Job: the floor and two long walls of a drawer that catches hot fat under a grill. It must hold at least 2 litres, and it slides out to the right during the shift.

Take the tops of its two runners as zero height. They are ledges, 16 mm wide, between upright guides 245 mm apart. On the right the drawer passes a window whose top is at 37 mm. A separate front plate, welded to your part, lies against the outside of that window. From the front plate's back to the housing's left wall there is 350 mm. A 1.5 mm end plate, also welded on, closes the left end.

Full, it carries about 3 kg. It is emptied by hand and washed every day. Yearly need: 150.

I fold floor and walls from one sheet as a U, so no weld runs along the floor, where fat lies longest. The two open ends take flat plates with simple seams. Stainless 304, 1.5 mm thick, is laser cut and bent twice.

The outside width is 244 mm, which leaves 0.5 mm to each guide. The walls are 36 mm high and pass 1 mm under the window's edge. The U is 344.5 mm long. With its end plate it reaches 346 mm, so the front plate closes before the drawer meets the left wall.

Inside, this gives 344.5 x 241 x 34.5 mm, or about 2.9 litres to the brim. Two litres then stand about 24 mm deep, which leaves some 10 mm of wall against slopping when the drawer is pulled. The small inside radius along the floor can be wiped clean.

CAD program (CadQuery, mm):

```python
"""Drawer tub. The runners' tops, the brief's zero height, are at Z = 19 here. X points right, and the front plate's back is at X = 176."""

import cadquery as cq

THIN = 1.5
SKIN = 2
STAND_HALF = 176
STAND_Z = 17
DRAWER_X0, DRAWER_Y0, DRAWER_Y1, DRAWER_Z0, DRAWER_Z1 = -170, -300, -56, STAND_Z + SKIN, 55

length = STAND_HALF - (DRAWER_X0 + THIN)
width = DRAWER_Y1 - DRAWER_Y0
height = DRAWER_Z1 - DRAWER_Z0

inside = (
    cq.Workplane("XY", origin=(DRAWER_X0 + THIN, DRAWER_Y0 + THIN, DRAWER_Z0 + THIN))
    .box(length, width - 2 * THIN, height - THIN, centered=False)
    .edges("|X and <Z")
    .fillet(THIN)
)

result = (
    cq.Workplane("XY", origin=(DRAWER_X0 + THIN, DRAWER_Y0, DRAWER_Z0))
    .box(length, width, height, centered=False)
    .edges("|X and <Z")
    .fillet(2 * THIN)
    .cut(inside)
)
```
